- Job: in weightlessness, lead hydrazine along the wall of a satellite's fuel tank to the trap over its outlet.
- Datum: the tank's axis, with z = 0 on the inside wall at the outlet.
- Inside wall: flat to radius 130, a 45° cone to radius 470 at z = 340, straight to z = 2,360, then the same shape reversed to z = 2,700. All corners are rounded to 200 mm. The barrel runs from z = 470 to z = 2,230; the rest belongs to the domes.
- Trap: radius 100, up to z = 120.
- The vanes stand in radial planes, a quarter turn apart, and are fixed to the titanium barrel for good before the top dome closes the tank.
- Load: own weight at 6 g along the axis and 2 g across; equal pressure on both sides.
- Four a year.

Liquid without weight creeps along a narrow corner, so the vane needs one long edge close to the wall from end to end. I make it a flat strip 70 mm wide that follows the wall's outline, cut as one blank and parted into three pieces at the tank. Its corners are rounded to 201 mm against the tank's 200, so it cannot ride on a knuckle and stand off the barrel.

Both ends stop at radius 101. At the outlet that leaves 1 mm to the trap, close enough for the liquid to pass across.

Pressure is equal on both faces, so 1 mm sheet is enough with the edge welded to the wall. The three pieces weigh about 0.9 kg, or 54 N at 6 g, spread along their welds. Grade 2 titanium welds to the barrel and the domes and suits hydrazine. Laser cutting gives the whole outline from flat sheet with no bends and no tool.

A strip in one piece could be welded only as far as the barrel goes, and about 580 mm of it would hang free in each dome. At 2 g across, such an end would bend over 100 mm sideways and beat against the dome. So the strip is slit at z = 470 and z = 2,230, all but a bridge 5 mm wide at its free edge. The bridges keep the three pieces together as one part, but they are too weak to carry the ends, so the blank travels flat on a board. Before the pieces are cleaned for welding, each bridge is cut out and filed flush. Each end piece is welded into its dome, in line with the middle one, before that dome joins the barrel. Held along its edge, the strip bends less than 0.1 mm.

At each cut the pieces stand 2 mm apart, so that the last weld doesn't press them together as it shrinks. A relief of 8 mm radius at the wall keeps them off the bead between dome and barrel. The liquid covers that relief once it stands 10 mm deep in the corners beside the vanes. That takes 8 corners x 3,000 mm x 21.5 mm², or about 0.5 l in the whole tank.

CAD program (build123d, mm):

```python
"""Fuel vane, drawn flat as it is cut, with bridges between its three pieces: x is the radius from the tank's axis, y is the brief's z, and the sheet's thickness runs along z."""

from build123d import *

FUEL_T = 6
FUEL_R = 470
FUEL_BARREL = 1760
FUEL_DOME = [(20, 0), (130, 0), (FUEL_R, FUEL_R - 130), (FUEL_R, FUEL_R)], FUEL_T, 200  # a 45 degree cone between two knuckles
VANE_W = 70
VANE_T = 1
TRAP_R = 100
SLIT, BEAD_R = 2, 8  # between the vane's pieces, and their relief round the weld of dome and barrel
BRIDGE = 5  # left at the free edge of each slit, and cut out before the pieces are welded in
Z = Vector(0, 0, 1)


def wall(path, t, r, plane=Plane.XZ):
    """Section of a sheet that lies left of a path (right, if t is negative), with inside radius r at each bend."""
    pts = [Vector(*p) for p in path]
    ways = [(b - a).normalized() for a, b in zip(pts, pts[1:])]
    normals = [Vector(-w.Y, w.X) for w in ways]
    far = [p + (a + b) * (t / (1 + a.dot(b))) for p, a, b in zip(pts, normals[:1] + normals, normals + normals[-1:])]
    outline = pts + far[::-1]
    with BuildSketch(plane) as section:
        Polygon(*(outline if t > 0 else outline[::-1]), align=None)
        for near, off, a, b in zip(pts[1:], far[1:], ways, ways[1:]):
            inner, outer = (off, near) if a.cross(b).Z * t > 0 else (near, off)
            fillet(section.vertices().sort_by_distance(inner)[0], r)
            fillet(section.vertices().sort_by_distance(outer)[0], r + abs(t))
    return section.sketch


dome = FUEL_DOME
barrel = FUEL_BARREL

profile, _, knuckle = dome
height = barrel + 2 * profile[-1][1]
with BuildPart() as piece:
    with BuildSketch():
        add(wall(profile[:-1] + [(r, height - z) for r, z in profile[-2::-1]], VANE_W, knuckle + 1 - VANE_W, Plane.XY))
        Rectangle(2 * TRAP_R + 2, 3 * height, mode=Mode.SUBTRACT)
        with Locations((FUEL_R, profile[-1][1]), (FUEL_R, height - profile[-1][1])):  # the barrel's two ends
            Circle(BEAD_R, mode=Mode.SUBTRACT)
            Rectangle(2 * (VANE_W - BRIDGE), SLIT, mode=Mode.SUBTRACT)
    extrude(amount=VANE_T, dir=Z)

result = piece.part
```
